Loops of loose lead lie behind a servo motor's winding, and must never touch the rotor or the brake that turn inside them. Design the wall between. z = 0 is where the winding head's inside becomes straight; z runs to the rear.

- The laced winding head is 116 mm across inside and straight to z = 14. The wall can be bonded there by the winding's resin.
- The leads can stray as far back as a brake flange, 112 mm across, which begins at z = 50.
- The rotor, 104.8 mm across, slides in from the rear afterwards and ends at z = 0.
- The brake comes in behind the rotor. Its socket, 11 mm wide and lying at z = 28 to 35, reaches 58 mm from the axis.
- It must insulate, at up to 130 °C.
- 3,000 a year.

A thin insulating tube answers this, with a raised roof over the way in for the brake's socket, and polyester sheet bears the winding's 130 °C. I cut the blank flat on a steel-rule die and roll it hot on a mandrel, whose flat pad shapes the roof, so no mould is needed.

The sheet is 0.8 mm thick. Rolled, it is 115.94 mm outside, so it just slips into the laced head and the resin can hold it. Inside, 114.3 mm leaves almost 5 mm round the rotor as that slides through. The tube is 49 mm long and stops 1 mm short of the brake's flange.

The brake's socket stands as far out as the wall itself, so the wall needs a way through. A notch 13 mm wide and 22 mm long, open at the rear, lets the socket slide in with 1 mm on each side. The seam, a gap of about 1 mm, lies in line with the middle of the notch and runs on through the roof. The thinnest lead, 1.3 mm across, is too thick for it.

Left open behind the socket, the notch would be a hole 13 mm wide and 14 mm long, where a loop of lead could slip through and work forward to the parts that turn. So from z = 36 the same sheet rises over the notch as a flat roof, whose inside is 59 mm from the axis. The socket slides in under it with 1 mm to spare, and comes to rest in the 9 mm that stay open in front of the roof, where its plug can reach it.

The roof's inside stands 3 mm further out than the rim of the brake's flange. If it ended with the tube, a lead could still slip in at its rear end. It therefore runs on to z = 54, over the rim and 4 mm past the furthest point that the leads reach.

CAD program (build123d, mm):

```python
"""Lead guard. Its seam lies on +x, where a notch lets the brake's socket through; a raised roof covers the notch behind the socket."""

from build123d import *

LINER_PLAY = 0.03
HEAD_IN = 58.5
LACE_T = 0.5
GUARD_L = 49
GUARD_T = 0.8
GUARD_D, GUARD_ARC, GUARD_NOTCH_W, GUARD_NOTCH_L = 2 * (HEAD_IN - LACE_T - LINER_PLAY), 359, 13, 22
ROOF_AT, ROOF_L, ROOF_IN, SEAM_W = 36, 18, 59, 1  # ROOF_IN is from the axis to the roof's flat inside; the roof ends over the brake's flange
UNDER_TOP = (Align.CENTER, Align.CENTER, Align.MAX)
INWARD = (Align.MAX, Align.CENTER, Align.MIN)


def outline(corners, plane=Plane.XY):
    """A face through corners (u, v), rounded where a corner has a radius as its third number."""
    with BuildSketch(plane) as face:
        with BuildLine():
            FilletPolyline(*[c[:2] for c in corners], radius=[c[2] if len(c) > 2 else 0 for c in corners], close=True)
        make_face()
    return face.sketch


def section(corners):
    """The same in (radius, z), to be revolved."""
    return outline(corners, Plane.XZ)


def ring(bore, d, length, arc=360):
    with BuildPart() as tube:
        revolve(section([(bore / 2, 0), (d / 2, 0), (d / 2, length), (bore / 2, length)]), Axis.Z, arc)
    return tube.part


with BuildPart() as guard:
    add(ring(GUARD_D - 2 * GUARD_T, GUARD_D, GUARD_L, GUARD_ARC), rotation=(0, 0, 180 - GUARD_ARC / 2))
    with Locations((GUARD_D / 2, 0, GUARD_L)):
        Box(GUARD_NOTCH_W, GUARD_NOTCH_W, GUARD_NOTCH_L, align=UNDER_TOP, mode=Mode.SUBTRACT)
    roof_h = ROOF_IN + GUARD_T - (GUARD_D / 2 - GUARD_T)  # from the tube's inside to the roof's outside
    with Locations((ROOF_IN + GUARD_T, 0, ROOF_AT)):
        Box(roof_h, GUARD_NOTCH_W + 2 * GUARD_T, ROOF_L, align=INWARD)
        Box(roof_h, SEAM_W, ROOF_L, align=INWARD, mode=Mode.SUBTRACT)
    with Locations((ROOF_IN, 0, ROOF_AT)):  # the socket's way in
        Box(roof_h, GUARD_NOTCH_W, ROOF_L, align=INWARD, mode=Mode.SUBTRACT)

result = guard.part
```
